One carrier holds a servo's motor and its gears on common centres, to 0.02 mm, in grease. X runs from the case's centre, Z up the shafts: it lies in a 30.2×14.6 mm rebate at Z 17.0, whose corners are cut off by 3.3 mm and rounded to 2 mm, and is clamped at Z 21.1 by a cover that holds the shafts' upper ends and grips its sides above Z 19.5 with a 14.46 mm opening; it carries a motor (X -7.85, 4 mm pilot, M1.6 screws at Y ±4.5), a 4×9×2.5 bearing at X 8.0, Z 14.9 (206 N) with a 9 mm sensor under it (face at Z 14.2, two 1.4 mm tapping screws 6.2 mm from its axis, 135° each side of +X), a 5.5×1.5 mm bush at X -0.8 (170 N) and a 1.5 mm pin at X -8.6 from Z 21.1. The motor's 3.14 mm pinion, ending at Z 19.8 just below a wheel on that pin (12.66 mm across from Z 19.85, bored 5.5 mm up to Z 24.1, with its own pinion's end at Z 23.95), drives a 12.06 mm wheel at X -0.8, Z 18.65, and a 1.8 mm rib swinging 5.8 mm round X 8.0, from Z 18.8 up on a shaft whose 5 mm hub ends at Z 18.6, has to be stopped 95° each side of +X under 2.16 N m; 20,000 a year.

The difficulty is at the motor: its pinion turns where the next pin has to stand. A hood 5.1 mm across covers the pinion and carries the pin above it, in a seat 2.8 mm deep. It clears the hollow wheel by 0.2 mm all round, and is scooped open on one side so that the pinion meets its wheel.

Such a shape is moulded, in PA6-GF30. Seats, outline, rim and the tops of hood and thrust pad get 0.15 mm of stock and are milled, because shrinkage would upset the gears' centres and end play.

The plate is 1.4 mm thick. A boss under it, 11.6 mm across, holds bearing and sensor in line. Two blocks, up to 3.6 mm thick and backed by the rim, stop the rib at about 77 MPa. A pad round the output's hole takes a push along the shaft. The rim is cut down to Z 19.55 where the hollow wheel passes.

The part in FreeCAD (millimetres):

```python
"""Gear deck, finished. With stock set to SEAT_STOCK, as it leaves the mould."""

import math
import FreeCAD as App
import Part
from FreeCAD import Vector

LENGTH = 32.4
WIDTH = 16.8
DRAFT = 0.6
REGISTER_X, REGISTER_Y, REGISTER_CUT, REGISTER_R = 15.1, 7.3, 3.3, 2.0
REGISTER_PLAY, LEAD_IN = 0.05, 0.3
SEAT_STOCK = 0.15  # moulded on the faces that set the gears' centres and end play, and milled off
INSIDE_R = 0.4
SCREW_PILOT_D = 1.1
POT_SCREW_LENGTH = 4
STAGES = [(0.3, 8, 39, 0.03), (0.3, 11, 41, 0.02), (0.3, 11, 41, 0.02), (0.4, 11, 33, 0.015)]  # 0.3 is the finest hob
SHIFT = 0.4
CENTRES = [m * (pinion + wheel) / 2 for m, pinion, wheel, _ in STAGES]
OUTPUT_X = 8.0
CENTRE_X = OUTPUT_X - CENTRES[3]
SECOND_X = CENTRE_X - CENTRES[2]
MOTOR_X = CENTRE_X - CENTRES[0]
SECOND_PIN = (1.5, 9)
SECOND_PIN_Z = 21.1
DECK_BUSH = (5.5, 1.5)
BUSH_CHAMFER = 0.15
NYLON_STRAIN = 0.01
BEARING_PRESS = 0.06
HUB_Z = 18.6
END_PLAY = 0.1
LOWER_BEARING, LOWER_BEARING_Z = (4, 9, 2.5), 14.9
STOP_ANGLE = 95
STOP_RIB = (5.8, 1.8)
STOP_BLOCK_R, STOP_BLOCK_THICK = 2.85, 3.6
DECK_Z, DECK_TOP, DECK_RIM_TOP, DECK_RIM, DECK_SILL = 17.0, 18.4, 21.1, 0.8, (7.2, 19.55)
HOOD_D, HOOD_TOP, HOOD_ROOM, ROOM_TAPER = 5.1, 23.9, (3.55, 20.1), 0.1
WHEEL_ROOM = 0.22
THRUST_PAD_D, JOURNAL_HOLE_D, BEARING_RELIEF, BEARING_BOSS_D = 5.4, 4.3, (8.0, 0.15), 11.6
MOTOR_PILOT = (4.0, 0.8)
PILOT_PLAY = 0.01
MOTOR_SCREW = (1.6, 3)
MOTOR_SCREW_HEAD = (3.2, 1.3)
MOTOR_SCREW_Z = 18.1
MOTOR_SCREW_PITCH = 9.0
POT_Z = 14.2
POT_D = 9.0
POT_PLAY = 0.05
POT_EAR_R, POT_EAR_ANGLE, POT_EAR_D, POT_EAR_THICK = 6.2, 135, 3.0, 0.8
MOTOR_SCREW_SPOTS = [(0, side * MOTOR_SCREW_PITCH / 2) for side in (1, -1)]
DECK_SEATS = {"potentiometer": (OUTPUT_X, POT_D + POT_PLAY, POT_Z, LOWER_BEARING_Z, LEAD_IN),
              "bearing": (OUTPUT_X, LOWER_BEARING[1] - BEARING_PRESS, POT_Z, LOWER_BEARING_Z + LOWER_BEARING[2], LEAD_IN),
              "motor": (MOTOR_X, MOTOR_PILOT[0] + PILOT_PLAY, DECK_Z, DECK_Z + MOTOR_PILOT[1] + 0.1, BUSH_CHAMFER),
              "bush": (CENTRE_X, DECK_BUSH[0] * (1 - NYLON_STRAIN), DECK_TOP, DECK_Z - SEAT_STOCK, BUSH_CHAMFER),
              "pin": (SECOND_X, SECOND_PIN[0] * (1 - NYLON_STRAIN), HOOD_TOP, SECOND_PIN_Z, BUSH_CHAMFER)}


def polar(radius, degrees):
    return radius * math.cos(math.radians(degrees)), radius * math.sin(math.radians(degrees))


POT_EAR_SPOTS = [polar(POT_EAR_R, side * POT_EAR_ANGLE) for side in (1, -1)]


def octagon_points(x, y, cut):
    return [(x, y - cut), (x - cut, y), (cut - x, y), (-x, y - cut), (-x, cut - y), (cut - x, -y), (x - cut, -y), (x, cut - y)]


def register(z, inset=0.0, ledge=0.0):
    """The register's outline at height z, drawn in by inset all round and by ledge more at the four corners."""
    cut = REGISTER_CUT + (inset + ledge) * math.sqrt(2) - 2 * inset
    points = [Vector(x, y, z) for x, y in octagon_points(REGISTER_X - inset, REGISTER_Y - inset, cut)]
    r, half_turn = REGISTER_R - inset, math.radians(22.5)
    arcs = []
    for i, corner in enumerate(points):
        back = (points[i - 1] - corner).normalize()
        ahead = (points[(i + 1) % len(points)] - corner).normalize()
        middle = corner + (back + ahead).normalize() * (r / math.cos(half_turn) - r)
        reach = r * math.tan(half_turn)
        arcs.append(Part.Arc(corner + back * reach, middle, corner + ahead * reach))
    edges = []
    for arc, following in zip(arcs, arcs[1:] + arcs[:1]):
        edges += [arc.toShape(), Part.LineSegment(arc.EndPoint, following.StartPoint).toShape()]
    return Part.Wire(edges)


def register_block(z, height, inset, ledge=0.0, taper=0.0):
    """The register's outline at z carried to z + height, narrowing by taper degrees."""
    outline = register(z, inset, ledge)
    if not taper:
        return Part.Face(outline).extrude(Vector(0, 0, height))
    drawn_in = inset + abs(height) * math.tan(math.radians(taper))
    return Part.makeLoft([outline, register(z + height, drawn_in, ledge)], True, True)


def wheel_tip(n):
    module, _, teeth, _ = STAGES[n - 1]
    return module * (teeth + 2 - 2 * SHIFT)


def seat(x, d, mouth, floor, lead, stock=0.0):
    """A round seat at x with a lead-in at its mouth; the mould leaves stock on its wall and floor."""
    inward, flare = math.copysign(1, floor - mouth), LEAD_IN / 2
    outside, throat, end = mouth - inward * 0.2, mouth + inward * lead * (1 + stock / flare), floor - inward * stock
    axis = Vector(0, 0, inward)
    opening = Part.makeCylinder(d / 2 + flare, abs(mouth - outside), Vector(x, 0, outside), axis)
    lead_in = Part.makeCone(d / 2 + flare, d / 2 - stock, abs(throat - mouth), Vector(x, 0, mouth), axis)
    bore = Part.makeCylinder(d / 2 - stock, abs(end - throat), Vector(x, 0, throat), axis)
    return opening.fuse([lead_in, bore])


def edges_at(shape, z):
    return [e for e in shape.Edges if all(abs(v.Z - z) < 1e-3 for v in e.Vertexes)]


stock = 0.0

rim_top, hood_top = DECK_RIM_TOP + stock, HOOD_TOP + stock
first_room, second_room = wheel_tip(1) / 2 + WHEEL_ROOM, wheel_tip(2) / 2 + WHEEL_ROOM

# Tray, whose rim is cut back where the second wheel passes
deck = register_block(DECK_Z, rim_top - DECK_Z, REGISTER_PLAY - stock, taper=DRAFT if stock else 0)
deck = deck.makeChamfer(LEAD_IN + 2 * stock, edges_at(deck, rim_top))
hollow = register_block(rim_top, DECK_TOP - rim_top, REGISTER_PLAY + DECK_RIM, 0.3, taper=1)
hollow = hollow.makeFillet(INSIDE_R - 0.1, edges_at(hollow, DECK_TOP))
deck = deck.cut(hollow)
sill_height = HOOD_TOP - DECK_SILL[1]
wheel_pass = Part.makeCylinder(second_room, sill_height, Vector(SECOND_X, 0, DECK_SILL[1]))
wheel_pass = wheel_pass.fuse(Part.makeBox(LENGTH, DECK_SILL[0], sill_height, Vector(SECOND_X - LENGTH, -DECK_SILL[0] / 2, DECK_SILL[1])))
deck = deck.cut(wheel_pass.removeSplitter())

# Hood over the motor pinion, scooped for the first wheel
hood = Part.makeCone(HOOD_D / 2, HOOD_D / 2 - 0.06, hood_top - DECK_TOP, Vector(SECOND_X, 0, DECK_TOP))
hood = hood.cut(Part.makeCone(first_room - 0.06, first_room, hood_top - DECK_TOP, Vector(CENTRE_X, 0, DECK_TOP)))
deck = deck.fuse(hood).removeSplitter()

# Two blocks, backed by the rim, stop the output's rib; a pad takes a push on the horn
block_height = DECK_RIM_TOP - DECK_TOP
backing = register_block(DECK_TOP, block_height, REGISTER_PLAY + DECK_RIM / 2)
for side in (1, -1):
    middle_y = side * (STOP_RIB[1] + STOP_BLOCK_THICK) / 2
    block = Part.makeBox(WIDTH / 2, STOP_BLOCK_THICK, block_height, Vector(STOP_BLOCK_R, middle_y - STOP_BLOCK_THICK / 2, 0))
    block = block.rotated(Vector(0, 0, 0), Vector(0, 0, 1), side * STOP_ANGLE).translated(Vector(OUTPUT_X, 0, DECK_TOP))
    block = block.cut(Part.makeCylinder(first_room, block_height, Vector(CENTRE_X, 0, DECK_TOP)))
    uprights = [e for e in block.Edges if abs(e.Vertexes[0].Z - e.Vertexes[-1].Z) > 1]
    block = block.makeFillet(0.2, uprights).common(backing)
    deck = deck.fuse(block).removeSplitter()
pad = Part.makeCylinder(THRUST_PAD_D / 2, HUB_Z - END_PLAY + stock - DECK_TOP, Vector(OUTPUT_X, 0, DECK_TOP))
deck = deck.fuse(pad).removeSplitter()

# A boss underneath holds the lower bearing, and the potentiometer in the same bore
boss_base = Vector(OUTPUT_X, 0, POT_Z)
ear_bases = [boss_base + Vector(x, y, 0) for x, y in POT_EAR_SPOTS]
boss = Part.makeCone(BEARING_BOSS_D / 2 - 0.05, BEARING_BOSS_D / 2, DECK_Z - POT_Z, boss_base)
ears = [Part.makeCone(POT_EAR_D / 2 - 0.05, POT_EAR_D / 2, DECK_Z - POT_Z, base) for base in ear_bases]
deck = deck.fuse([boss] + ears).removeSplitter()
for base in ear_bases:
    deck = deck.cut(Part.makeCone(SCREW_PILOT_D / 2, SCREW_PILOT_D / 2 - 0.04, POT_SCREW_LENGTH - POT_EAR_THICK + 0.5, base))
deck = deck.cut(Part.makeCylinder(BEARING_RELIEF[0] / 2, DECK_SEATS["bearing"][3] + BEARING_RELIEF[1] - POT_Z, boss_base))
deck = deck.cut(Part.makeCylinder(JOURNAL_HOLE_D / 2, DECK_RIM_TOP - POT_Z, boss_base))

# Seats, the motor pinion's room, and the motor's screw holes
for row in DECK_SEATS.values():
    deck = deck.cut(seat(*row, stock))
deck = deck.cut(Part.makeCone((HOOD_ROOM[0] + ROOM_TAPER) / 2, HOOD_ROOM[0] / 2, HOOD_ROOM[1] - DECK_Z, Vector(MOTOR_X, 0, DECK_Z)))
for x, y in MOTOR_SCREW_SPOTS:
    deck = deck.cut(Part.makeCylinder(MOTOR_SCREW[0] / 2 + 0.1, DECK_TOP - DECK_Z, Vector(MOTOR_X + x, y, DECK_Z)))
    deck = deck.cut(Part.makeCylinder(MOTOR_SCREW_HEAD[0] / 2 + 0.15, DECK_TOP - MOTOR_SCREW_Z, Vector(MOTOR_X + x, y, MOTOR_SCREW_Z)))

result = deck.removeSplitter()
Part.show(result)
```
